In the left prong of a robot's forearm, one part must hold the wrist gear's fixed ring against 37 N m, clamp it to the bearing sleeve behind it, and seat the input shaft's 12 x 21 x 5 mm bearing. From the prong's seat (z = 0, outward positive, on the wrist's axis), the prong has a 66 mm square pocket with 18.5 mm corners, a 63 mm bore and eight M3 threads on a 70 mm circle, 10° to each side of the diagonals. The ring is 60 mm across, ends at z = -1 and stands 2 mm out of the sleeve, and has eight M3 holes on a 54 mm circle, the first on the forearm's axis, with threads in the sleeve behind; the bearing lies at z = -2 to 3, a pulley begins at z = 4, and 800 are needed yearly.

Everything happens within 6.4 mm of height, with a rim only 1.35 mm thick, so the cap is turned from C45 and blackened.

The ring must centre the shaft's bearing. A recess 60 mm across and 1.7 mm deep therefore fits over the ring, and it is turned together with the 21 mm bearing seat. The rim outside it is 62.7 mm, loose in the prong's 63 mm bore, so the two fits don't fight.

A lip 0.7 mm thick with an 18.5 mm bore keeps the bearing from moving outward. It ends at z = 3.7, just under the pulley.

Eight holes on 54 mm clamp ring and sleeve through 4 mm of steel. Eight more on 70 mm hold the 3 mm flange to the prong; 37 N m asks 37 / (8 × 0.035) = 132 N of each. The 78 mm blank is milled to a 65 mm square to enter the pocket, and its round corners keep the metal where those screws sit.

The part in OpenSCAD (millimetres):

```openscad
// J5 bearing cap. z runs outward along the wrist's axis from the forearm's middle, so the prong's seat lies at z = 38.5.

$fn = 180;
eps = 0.01;

SELF_CENTRE = 0.3;  // the rim's play in the prong's bore, on the diameter
CLEAR = 3.4;  // M3
CHAMFER = 0.3;

// bolt circles: how many, on what diameter, and the first one's angle
J5_UNIT_SPLINE = [60, 5];  // the circular spline's outside and width
J5_UNIT_BOLTS = [8, 54, 0];
J5_UNIT_LENGTH = 12.5;
J5_INPUT_BEARING = 21;  // outside
J5_LEFT_SEAL = 63;  // inside
J5_SEAT = 38.5;
J5_BELT = 42.5;
J5_CAP = [65, 18, 3];  // its square flange's side, corner radius and thickness
J5_CAP_BOLTS = [[4, 70, 35], [4, 70, 55]];
J5_OUTPUT = 25;

J5_SPLINE_TOP = J5_OUTPUT + J5_UNIT_LENGTH;
J5_SPLINE_SEAT = J5_SPLINE_TOP - J5_UNIT_SPLINE[1];
J5_CAP_TOP = J5_SEAT + J5_CAP[2];
J5_SLEEVE_END = J5_SPLINE_SEAT + 3;
J5_CAP_BLANK = 78;
J5_CAP_LIP = [J5_INPUT_BEARING - 2.5, J5_INPUT_BEARING + 7, J5_CAP_TOP + 0.7];  // the lip's bore, outside and top
J5_CAP_RIM = J5_LEFT_SEAL - SELF_CENTRE;  // the circular spline centres the cap
J5_RIM_END = J5_SLEEVE_END + 0.3;

module turned_cap() {
    rotate_extrude()
        polygon([
            // bearing bore and the circular spline's seat
            [J5_INPUT_BEARING / 2, J5_SPLINE_TOP + CHAMFER],
            [J5_INPUT_BEARING / 2 + CHAMFER, J5_SPLINE_TOP],
            [J5_UNIT_SPLINE[0] / 2, J5_SPLINE_TOP],
            // rim
            [J5_UNIT_SPLINE[0] / 2, J5_RIM_END + CHAMFER],
            [J5_UNIT_SPLINE[0] / 2 + CHAMFER, J5_RIM_END],
            [J5_CAP_RIM / 2 - CHAMFER, J5_RIM_END],
            [J5_CAP_RIM / 2, J5_RIM_END + CHAMFER],
            [J5_CAP_RIM / 2, J5_SEAT],
            // flange
            [J5_CAP_BLANK / 2, J5_SEAT],
            [J5_CAP_BLANK / 2, J5_CAP_TOP],
            // lip
            [J5_CAP_LIP[1] / 2, J5_CAP_TOP],
            [J5_CAP_LIP[1] / 2, J5_CAP_LIP[2] - CHAMFER],
            [J5_CAP_LIP[1] / 2 - CHAMFER, J5_CAP_LIP[2]],
            [J5_CAP_LIP[0] / 2, J5_CAP_LIP[2]],
            [J5_CAP_LIP[0] / 2, J5_CAP_TOP],
            [J5_INPUT_BEARING / 2, J5_CAP_TOP]
        ]);
}

module rounded_square(side, r) {
    offset(r = r)
        square(side - 2 * r, center = true);
}

module cleared(bolts, bottom, top) {
    for (k = [0 : bolts[0] - 1])
        rotate([0, 0, bolts[2] + 360 * k / bolts[0]])
            translate([bolts[1] / 2, 0, bottom - eps])
                cylinder(d = CLEAR, h = top - bottom + eps);
}

difference() {
    intersection() {
        turned_cap();
        translate([0, 0, J5_SPLINE_SEAT])
            linear_extrude(J5_BELT - J5_SPLINE_SEAT)
                rounded_square(J5_CAP[0], J5_CAP[1]);
    }

    // spline screws
    cleared(J5_UNIT_BOLTS, J5_SPLINE_TOP, J5_CAP_TOP + 0.5);

    // flange screws
    for (bolts = J5_CAP_BOLTS)
        cleared(bolts, J5_SEAT, J5_CAP_TOP + 0.5);
}
```
